A pneumatic valve actuator has a 42 mm bore, open at both ends, with a piston near each. This part closes an end. Sizes are from the bore axis and the housing's end face.

- Housing end: 46 mm wide, 70 mm high, with a 49 mm round bulge about the bore and four M5 threads on 34 x 58 mm, 7.8 mm deep. The bore has a 1.25 mm lead-in.
- Air comes out of a 3.2 mm channel, 18.25 mm to the side and 19 mm above the axis, and must reach the bore. The channel is on the right at one end and on the left at the other.
- At full travel the piston's rim stops 3.1 mm inside the end face, but its 15 mm hub comes 4.9 mm out.
- It may stand out 17 mm at most.
- 8 bar, cycling; damp rooms, hosed down.
- A fitter must not be able to put it on wrongly.
- 20,000 a year, at a keen price.

At 20,000 a year a die pays best if one shape serves both ends, so I die-cast a single cap in A380, mill its joint face and powder coat it.

Two crossed notches, 5 mm wide and 2.7 mm deep, reach all four corners. One always meets the channel, at either end and either way up. The seal groove therefore runs round bore and notches together. It is 1.15 mm deep for a 1.5 mm cord.

The pressure acts on up to 2,176 mm² within the groove's outer edge: 1.74 kN at 8 bar, or 435 N a bolt. The flange is 4.5 mm thick. A dome with a 4 mm wall stands 9.85 mm high and leaves 5.85 mm inside, so the hub clears it by 0.9 mm.

Four ribs in the dome run on 2.4 mm into the bore and centre the cap at 41.9 mm. They stop 0.7 mm short of the piston's rim.

The model, in CadQuery:

```python
"""End cap. The joint face is z = 0 and the dome points up. One cap serves both ends, either way up."""

import math
import cadquery as cq

M5_CLEAR = 5.5
EDGE = 0.3  # broken edges
LENGTH = 124.7  # over the caps
BODY_W, BODY_H, BODY_R = 46, 70, 2
BODY_L = 105  # the housing, between its end faces
AXIS_Z = BODY_H / 2
BULGE_D = 49
BORE = 42
BOLT_X, BOLT_Z = 34, 58  # cap bolt pattern
CHANNEL_Z = 54
NOTCH_X, NOTCH_W, NOTCH_DEPTH = 17, 5, 2.7  # in the cap's face, from the channel's mouth into the dome
DRAFT, CORE_DRAFT, PIN_DRAFT, CAST_R = 1.5, 3, 5, 1
CAP_L = (LENGTH - BODY_L) / 2
FLANGE_T = 4.5
FLANGE_EDGE, DOME_R, DOME_BLEND = 0.5, 4, 0.6
DOME_WALL, DOME_INNER_R, RIB_BLEND = 4, 2, 0.6  # the cap bears 1740 N at 8 bar, with 80 MPa at the dome's foot
CAP_GROOVE_W = 1.9
CAP_GROOVE_DEPTH = 1.15
LOOP_W, LOOP_H, LOOP_D, LOOP_CORNER, LOOP_BLEND = 42.4, 47, 45.5, 4.5, 6  # the groove's middle line, round bore and channel
LUGS, LUG_W, LUG_T, LUG_L, LUG_D = 4, 2.5, 4, 2.4, BORE - 0.1  # ribs that centre the cap in the bore


def slope(degrees):
    return math.tan(math.radians(degrees))


def turned(*points):
    """A solid of revolution about Z with this outline (radius, z)."""
    return cq.Workplane("XZ").polyline(points).close().revolve(360, (0, 0, 0), (0, 1, 0))


def cap_ribs():
    """Ribs in the dome, which stand out past the joint face."""
    return (
        cq.Workplane("XY", origin=(0, 0, -LUG_L))
        .polarArray(LUG_D / 2, 0, 360, LUGS)
        .slot2D(2 * LUG_T, LUG_W)
        .extrude(CAP_L + LUG_L, taper=-CORE_DRAFT)
    )


def cap_lugs(spigot):
    """The ribs' ends, as a broken spigot with this outline (radius, z)."""
    return turned((0, -LUG_L), *spigot, (0, 0)).intersect(cap_ribs())


def dome_room():
    floor = CAP_L - DOME_WALL
    corner = (BORE / 2 - floor * slope(CORE_DRAFT), floor)

    def at_rib_foot(edge):
        """Where a rib meets the wall or the floor, but not the upright lines on the rib itself."""
        center = edge.Center()
        upright = edge.geomType() == "LINE" and center.z < floor - EDGE
        return center.z > EDGE and min(abs(center.x), abs(center.y)) < LUG_W and not upright

    return (
        turned((0, 0), (BORE / 2, 0), corner, (0, floor))
        .faces(">Z").edges().fillet(DOME_INNER_R)
        .cut(cap_ribs())
        .edges().filter(at_rib_foot).fillet(RIB_BLEND)
    )


def seal_loop(grow=0):
    """What the cap's seal encloses, up to its middle line or so much further out."""
    bore = cq.Workplane("XY").circle(LOOP_D / 2 + grow).extrude(CAP_GROOVE_DEPTH)
    return (
        cq.Workplane("XY")
        .rect(LOOP_W + 2 * grow, LOOP_H + 2 * grow)
        .extrude(CAP_GROOVE_DEPTH)
        .edges("|Z").fillet(LOOP_CORNER + grow)
        .union(bore)
        .edges("|Z").filter(lambda e: 1 < abs(e.Center().y) < LOOP_D / 4)
        .fillet(LOOP_BLEND - grow)
    )


def air_notches():
    """One notch in each corner, so that one of them meets the channel whichever way the cap goes on."""
    x, y = NOTCH_X, CHANNEL_Z - AXIS_Z
    return (
        cq.Workplane("XY")
        .slot2D(2 * math.hypot(x, y) + NOTCH_W, NOTCH_W, math.degrees(math.atan2(y, x)))
        .extrude(NOTCH_DEPTH, taper=PIN_DRAFT)
        .faces(">Z").edges().fillet(CAST_R)
        .mirror("YZ", union=True)
    )


flange = (
    cq.Workplane("XY")
    .sketch().rect(BODY_W, BODY_H).vertices().fillet(BODY_R).finalize()
    .extrude(FLANGE_T, taper=DRAFT)
    .faces(">Z").edges().fillet(FLANGE_EDGE)
)

crown = (BULGE_D / 2 - CAP_L * slope(DRAFT), CAP_L)
dome = turned((0, 0), (BULGE_D / 2, 0), crown, (0, CAP_L)).faces(">Z").edges().fillet(DOME_R)

cap = (
    flange.union(dome)
    .edges("%CIRCLE")
    .filter(lambda e: abs(e.Center().z - FLANGE_T) < 0.001 and e.radius() > BORE / 2)
    .fillet(DOME_BLEND)
)
cap = cap.cut(dome_room()).cut(air_notches())
cap = cap.cut(seal_loop(CAP_GROOVE_W / 2).cut(seal_loop(-CAP_GROOVE_W / 2)))
cap = cap.union(cap_lugs([(LUG_D / 2 - EDGE, -LUG_L), (LUG_D / 2, EDGE - LUG_L), (LUG_D / 2, 0)]))

bolts = (
    cq.Workplane("XY")
    .rarray(BOLT_X, BOLT_Z, 2, 2)
    .circle(M5_CLEAR / 2)
    .extrude(FLANGE_T)
)

result = cap.cut(bolts)
```
